- Top plate of a short tower on a lift carriage. A ram pushes up under its overhanging rear part.
- Datum: the ram's axis and the plate's underside.
- A 16 mm steel ball on the ram bears on the plate, its centre 5.3 mm below the underside. The ram turns under it as the truck is steered.
- A tube 38.1 mm outside, round the same axis, is fixed to the underside.
- The tower is a hollow tube, 44.45 mm square, centred 69 mm in front of the axis. The plate closes its top.
- Greatest push: 3.9 kN.
- Room: 95 mm in front of the axis, where the drum clamp slides, and 48 mm behind it, where the plate passes a fixed grip bar.
- Wet stores; 400 a year.

The plate is a short cantilever. The ball stands 46.8 mm behind the tower's rear wall, so the moment is 3.9 kN × 46.8 mm = 183 Nm. Plate 12.7 mm thick and 60 mm wide sees 113 MPa, well within S355.

It is laser-cut, 115 mm long, from 92 mm in front of the axis to 23 mm behind. This stays inside the room at both ends. The width leaves nearly 8 mm beside the tower for welds, and the rear end leaves 4 mm behind the tube.

The ball's seat is a 12 mm hole, drilled through. Its edge meets a 16 mm ball at just the given height, centres it, and lets it turn. The rear corners have a 20 mm radius where the plate passes the grip bar.

The weldment is hot-dip galvanized, so a 14 mm hole over the tower's centre lets air and zinc through.

The part in OpenSCAD (millimetres):

```openscad
// Head plate.
//
// Origin: middle of the front edge, on the underside. Y runs to the rear,
// and the ram's axis stands at y = STEER_Y - HEAD_Y = 92.

$fn = 96;

HEAVY = 12.7;
STEER_Y = 207;
TOWER_Y = 138;
HEAD_W = 60;
HEAD_Y = 115;
HEAD_L = 115;
SOCKET_D = 12;
TOWER_D = 14;
FRONT_R = 3;
REAR_R = 20;

module outline() {
    hull()
        for (side = [-1, 1]) {
            translate([side * (HEAD_W / 2 - FRONT_R), FRONT_R])
                circle(r = FRONT_R);
            translate([side * (HEAD_W / 2 - REAR_R), HEAD_L - REAR_R])
                circle(r = REAR_R);
        }
}

linear_extrude(height = HEAVY)
    difference() {
        outline();
        translate([0, TOWER_Y - HEAD_Y])
            circle(d = TOWER_D);
        translate([0, STEER_Y - HEAD_Y])
            circle(d = SOCKET_D);
    }
```
